A robot's hollow head has a circuit board of lit eyes behind its visor, and something must hold that board up from the neck. Heights are from the top of the steel disc under the head, in mm.
- The part stands on the disc's centre, over a 13 mm cable hole, and is joined to it for good.
- Disc and part are fitted from below as one: the disc stays under the head, and the part goes in through a 32 mm hole in the head's floor.
- The board hangs on two M3 spacers that point forward, at heights 135 and 187. Each has a 6 mm stud.
- A 4 mm cable comes up from the disc and must leave above the upper spacer.
- The crown of the head lies at about 275.
- The load is only the board, but the head gets knocked.
- 200 a year.

A square tube answers most of this list at once: a flat front for the spacers, a way for the cable and an end that welds to the disc. At 20 mm square with rounded corners it measures under 27 mm across the diagonal, so it passes the 32 mm hole.

The board weighs almost nothing, so the thread sets the wall. With 3 mm, an M3 stud gets six turns straight in the steel, with no nut to hold inside a closed tube. The stud's other 3 mm stand in the 14 mm bore and leave the cable room to pass.

The tube is 202 mm long. It ends 15 mm above the upper spacer and well below the crown, so the cable can turn forward over the top. A ribbed nylon end bush with an 8 mm bore is pushed in there, to keep the cable off the sawn edge. It reaches 10 mm down, to 192 mm, and so stays clear of the upper stud. S235 is sawn to length, and the two holes at 135 and 187 mm are drilled and tapped in the front wall only.

The part in CadQuery (millimetres):

```python
"""Eye post."""

import cadquery as cq

HEAD = ((1120, -101, 83, 72, 2), (1160, -124, 114, 102, 2), (1210, -143, 131, 123, 2), (1260, -149, 135, 131, 2), (1310, -137, 127, 124, 2),
        (1350, -111, 107, 103, 2), (1378, -80, 73, 71, 2), (1394, -45, 37, 39, 2), (1400, -14, 6, 10, 2))
CHIN_Z = HEAD[0][0]
EYE_Z = 1281
EYE_HOLES = 26
TUBE = 20
POST_WALL = 3
TUBE_R = 2
EYE_POST_TOP = 1322
SIDES = (1, -1)
EYE_POST_L = EYE_POST_TOP - CHIN_Z
EYE_POST_HOLES = [(1, EYE_Z + s * EYE_HOLES - CHIN_Z, 3) for s in SIDES]

length = EYE_POST_L
holes = EYE_POST_HOLES
wall = POST_WALL

part = (
    cq.Workplane("XY")
    .rect(TUBE, TUBE)
    .extrude(length)
    .edges("|Z")
    .fillet(TUBE_R)
    .cut(cq.Workplane("XY").rect(TUBE - 2 * wall, TUBE - 2 * wall).extrude(length))
)
for side, z, d in holes:
    part = part.cut(
        cq.Workplane("YZ", origin=(side * TUBE / 2, 0, z)).circle(d / 2).extrude(1.5 * wall, both=True)
    )

result = part
```
